We need 120 of these members a year. Each ties the two side frames of a sheet router together and carries the bed. It is welded between two end plates, 80 mm wide and 160 mm high, whose inner faces are 1,510 mm apart; 16 mm bolt heads stand on those faces 64 mm above and below the member's centre. Four bed bearers, 30 mm wide, cross its top at 228 and 685 mm either side of the middle, each held by one M5 screw on the centreline. Stock on the bed adds up to 500 N at each bearer, under which the middle may sink 0.4 mm at most.

A sawn S235 hollow section does this with one cut and four holes, and it welds directly to the end plates.

I stand it upright, 50 wide and 90 high with a 5 mm wall, since height gives the stiffness. The bolt heads begin 56 mm from the centre and the tube ends at 45 mm, which leaves 11 mm for the weld.

The second moment is 1.21 million mm⁴. With the ends taken as hinged, the two inner bearers sink the middle by 0.25 mm and the two outer ones by 0.04 mm, 0.29 mm in all. The welded ends can only reduce that.

The bearer screws go into M5 threads cut through the top wall. At 5 mm the wall gives one diameter of thread, so no nut is needed inside the closed tube.

The part in CadQuery (millimetres):

```python
"""Cross tube."""

import cadquery as cq

SIDE_X = 810
TUBE_R = 10
LEG_W = 90
CROSS_W = 50
CROSS_H = 90
CROSS_WALL = 5
FLANGE_T = 10
CROSS_L = 2 * (SIDE_X - FLANGE_T) - LEG_W
BED_W = 1400
BEARER_W = 30
BEARER_XS = [k * (BED_W - BEARER_W) / 6 for k in (-3, -1, 1, 3)]


def rounded_bar(wide, high, radius):
    return cq.Workplane("XY").box(CROSS_L, wide, high).edges("|X").fillet(radius)


bore = rounded_bar(CROSS_W - 2 * CROSS_WALL, CROSS_H - 2 * CROSS_WALL, TUBE_R - CROSS_WALL)

tube = (
    rounded_bar(CROSS_W, CROSS_H, TUBE_R)
    .cut(bore)
    .faces(">Z")
    .workplane(origin=(0, 0, CROSS_H / 2))
    .pushPoints([(x, 0) for x in BEARER_XS])
    .hole(5, CROSS_WALL)
)

result = tube
```
